A pump cover lands face to face on an iron body, and this gasket seals the joint round its volute against 0.5 bar of water-based coolant at 70 °C. It lies in a rebate 1.2 mm deep and 3.1 mm wide, outside the volute's edge and open toward the volute; from the shaft's axis that edge runs from 28.7 mm radius at -20° clockwise to 32.5 mm at -308°, then out to an arc of 39.8 mm radius between 22° and -13°. Its corners are rounded, by 1 mm at -20°, 15 mm at -308°, 10 mm at 22° and 6 mm at -13°. Three M3 screws through a plastic cover close the joint, so the squeezing force must be small; 4,000 are needed a year.

The faces outside the rebate already touch, so the gasket only has to fill its depth and press back.

Nitrile resists coolant and its oils. A soft grade keeps the load on three small screws low. The sheet is 1.5 mm thick, so the 1.2 mm rebate squeezes it by 20%. Rubber keeps its volume, and the surplus spreads into the volute through the rebate's open side.

The ring is 3 mm wide all round, which leaves 0.1 mm at the outer wall for laying it in. That width is still firm enough to cut on a steel-rule die and to handle. The uneven outline places it without any lugs.

CAD program (CadQuery, mm):

```python
"""Cover gasket."""

from math import cos, radians, sin
import cadquery as cq

IMPELLER_D = 55
TONGUE_GAP = 1.2
SCROLL_RISE = 3.8
THROAT_R = 39.8
GASKET_W = 3
GASKET_T = 1.5


def polar(r, angle):
    return r * cos(radians(angle)), r * sin(radians(angle))


def round_corner(wire, corner, radius):
    vertex = cq.Workplane(obj=wire).vertices(cq.selectors.NearestToPointSelector((*corner, 0))).val()
    return wire.fillet2D(radius, [vertex])


def scroll(grown=0):
    """The volute widens clockwise from its tongue, seen from +z, and ends in its throat"""
    spiral = [polar(IMPELLER_D / 2 + TONGUE_GAP + k * SCROLL_RISE / 4, -20 - 72 * k) for k in range(5)]
    throat = [polar(THROAT_R, angle) for angle in (22, 0, -13)]
    outline = (
        cq.Workplane("XY")
        .moveTo(*spiral[0])
        .threePointArc(spiral[1], spiral[2])
        .threePointArc(spiral[3], spiral[4])
        .lineTo(*throat[0])
        .threePointArc(throat[1], throat[2])
        .close()
        .val()
    )
    for corner, radius in ((throat[-1], 6), (throat[0], 10), (spiral[-1], 15)):
        outline = round_corner(outline, corner, radius)
    if grown:
        return outline.offset2D(grown)[0]
    return round_corner(outline, spiral[0], 1)


gasket = (
    cq.Workplane("XY")
    .add(scroll(GASKET_W))
    .add(scroll())
    .toPending()
    .extrude(GASKET_T)
)

result = gasket
```
